Each wheel of a 125 kg robot needs a driven shaft that runs inside another hollow shaft. Distances count inward from the wheel's mounting face.

- Wheel: hub 10 mm thick with a 27 mm pilot bore and five clearance holes for M6 on a 44 mm circle.
- Needle bearing, bore 25: from 38.5 to 54.5.
- Needle bearing, bore 22: from 200.2 to 216.2. Just outside it the hollow shaft's bore is 25.
- Gear, bore 20, with two opposite keyways for 6 mm keys: from 218 to 233.
- Roller bearing, bore 20: from 233 to 247.
- The shaft enters from the wheel's side, and must hold gear and roller bearing endways.
- Landing load: 3.7 kN at the tyre's middle, 5 mm inward. The roller bearing answers with 8.0 kN.
- Torque: 120 N m peak, at up to 103 rpm.
- 80 a year.

Entering from the wheel's side means that every step must grow outward: 20, 22, 23 and 25 mm, then 30 mm behind the flange. The 23 mm shank passes the hollow shaft's 25 mm bore with 1 mm all round.

The weak section is the gear seat's outer end, where two keyseats cut 3.5 mm into 20 mm. The roller bearing's 8.0 kN acts 22 mm away, so 176 N m on about 520 mm³ gives some 340 MPa. Heat-treated 42CrMo4 yields at roughly 750.

Needles run straight on the steel, so both tracks are hardened and ground after turning. An M6 thread in the inner end takes a screw and washer, which clamp the roller bearing's ring and the gear against the 22 mm step.

A 60 mm flange, 10 mm thick, gives the wheel's five M6 screws their threads. A pilot of 26.85 mm centres the wheel.

The model, in build123d:

```python
"""Axle. z counts outward from the robot's middle, and the wheel's mounting face lies at z = 303."""

import math
from functools import cache
from types import SimpleNamespace as Sizes
from build123d import *

SEAT = 0.01  # a seat or needle track is this much under the bore that goes on it
RUN = 0.05  # the wheel's pilot is three times this under its bore
LEAD = 0.5  # lead-in chamfer
PITCH = {2: 0.4, 2.5: 0.45, 3: 0.5, 4: 0.7, 5: 0.8, 6: 1, 8: 1.25}
HUB_FACE = 313
RIM_WEB = 10
SPOKES = 5
WHEEL_PCD = 44
WHEEL_PILOT = 27
FLIPPER_ARM = (248, 256)
BEARINGS = {6802: (15, 24, 5), 6804: (20, 32, 7), 6805: (25, 37, 7), 6903: (17, 30, 7), 6807: (35, 47, 7), 6808: (40, 52, 7), 6913: (65, 90, 13), "NUP204": (20, 47, 14)}  # bore, outside, width
AXLE_GEAR = (71, 85)
HOUSING = Sizes(face=53, pad=64, floor=70, deck=100, step=106, half=69, wall=3, gap=1, ear=7, blend=8.5, tray=(87, 69), bearer=(99, 62), w=115)  # floor: where roller bearing and gear meet; the rest isn't used here


def polar(radius, angle):
    return radius * math.cos(math.radians(angle)), radius * math.sin(math.radians(angle))


def circle_of(diameter, count, start=0):
    return [polar(diameter / 2, start + 360 * k / count) for k in range(count)]


def half_section(*steps):
    """The half section of a round piece, through (diameter, z) or (diameter, z, chamfer)."""
    spots = [Vector(s[0] / 2, 0, s[1]) for s in steps]
    points = []
    for k, (step, spot) in enumerate(zip(steps, spots)):
        points += [spot + (spots[i % len(spots)] - spot).normalized() * step[2] for i in (k - 1, k + 1)] if len(step) > 2 else [spot]
    return Face(Wire.make_polygon(points))


def drill(*steps):
    """What a stepped hole takes away, from z = 0 downward."""
    return Solid.revolve(half_section((0, steps[0][1]), *steps, *([(0, steps[-1][1])] if steps[-1][0] else [])), 360, Axis.Z)


def tapped(m, depth):
    """A blind thread, with the tap drill's run-on and point."""
    core, floor = m - PITCH[m], depth + 2 * PITCH[m]
    return drill((m, 0), (m, -depth), (core, -depth), (core, -floor), (0, -floor - 0.3 * core))


def plain(diameter, depth):
    return drill((diameter, 0), (diameter, -depth))


def facing(point, way):
    """A place whose z points out of the work."""
    return Location(Plane(point, z_dir=way))


def on_circle(diameter, count, z, start=0, way=1):
    return [facing((x, y, z), (0, 0, way)) for x, y in circle_of(diameter, count, start)]


@cache
def make_key(wide, high, length, square=False):
    """DIN 6885 A, or B with square ends, lying along z on x = 0."""
    with BuildPart() as key:
        with BuildSketch(Plane.YZ):
            Rectangle(wide, length) if square else SlotOverall(length, wide, rotation=90)
        extrude(amount=high)
    return key.part


def keyseat(floor, wide, z0, z1):
    return Pos(floor, 0, (z0 + z1) / 2) * make_key(wide, 8, z1 - z0)


AXLE_NEEDLES = (28, 22, 16)
WHEEL_NEEDLES = (32, 25, 16)
AXLE_KEY = (6, 6, 14)
KEY_TURNS = (0, 180)  # the gear has two keys, opposite each other
KEYSEAT = {5: 3, 6: 3.5, 12: 3.9}
GEAR_SEAT = 20
AXLE_SHANK = 23
TUBE_START = 86.8
TUBE_END = FLIPPER_ARM[1] + 8.5
ROLLER_W = HOUSING.floor - BEARINGS["NUP204"][2]
AXLE_START = ROLLER_W + 0.3
AXLE_FLANGE = HUB_FACE - RIM_WEB


@cache
def make_axle():
    gear_seat, near, far, pilot, race = GEAR_SEAT - SEAT, AXLE_NEEDLES[1] - SEAT, WHEEL_NEEDLES[1] - SEAT, WHEEL_PILOT - 3 * RUN, TUBE_START + AXLE_NEEDLES[2] + 2
    with BuildPart() as axle:
        revolve(half_section((0, AXLE_START), (gear_seat, AXLE_START, LEAD), (gear_seat, AXLE_GEAR[1]), (near, AXLE_GEAR[1], 0.3), (near, race), (AXLE_SHANK, race + 2), (AXLE_SHANK, TUBE_END - 19), (far, TUBE_END - 17),
                             (far, TUBE_END + 1), (30, TUBE_END + 1, LEAD), (30, AXLE_FLANGE - 14), (36, AXLE_FLANGE - 10), (60, AXLE_FLANGE - 10, LEAD), (60, AXLE_FLANGE, LEAD),
                             (pilot, AXLE_FLANGE), (pilot, HUB_FACE + 2, 1), (0, HUB_FACE + 2)), Axis.Z)
        add([Rot(0, 0, turn) * keyseat(GEAR_SEAT / 2 - KEYSEAT[AXLE_KEY[0]], AXLE_KEY[0], AXLE_GEAR[0] - AXLE_KEY[0] / 2, AXLE_GEAR[1] + AXLE_KEY[0] / 2) for turn in KEY_TURNS], mode=Mode.SUBTRACT)
        with Locations(facing((0, 0, AXLE_START), (0, 0, -1))):
            add(tapped(6, 13), mode=Mode.SUBTRACT)
        with Locations(on_circle(WHEEL_PCD, SPOKES, AXLE_FLANGE)):
            add(plain(6, 14), mode=Mode.SUBTRACT)
    return axle.part


result = make_axle()
```
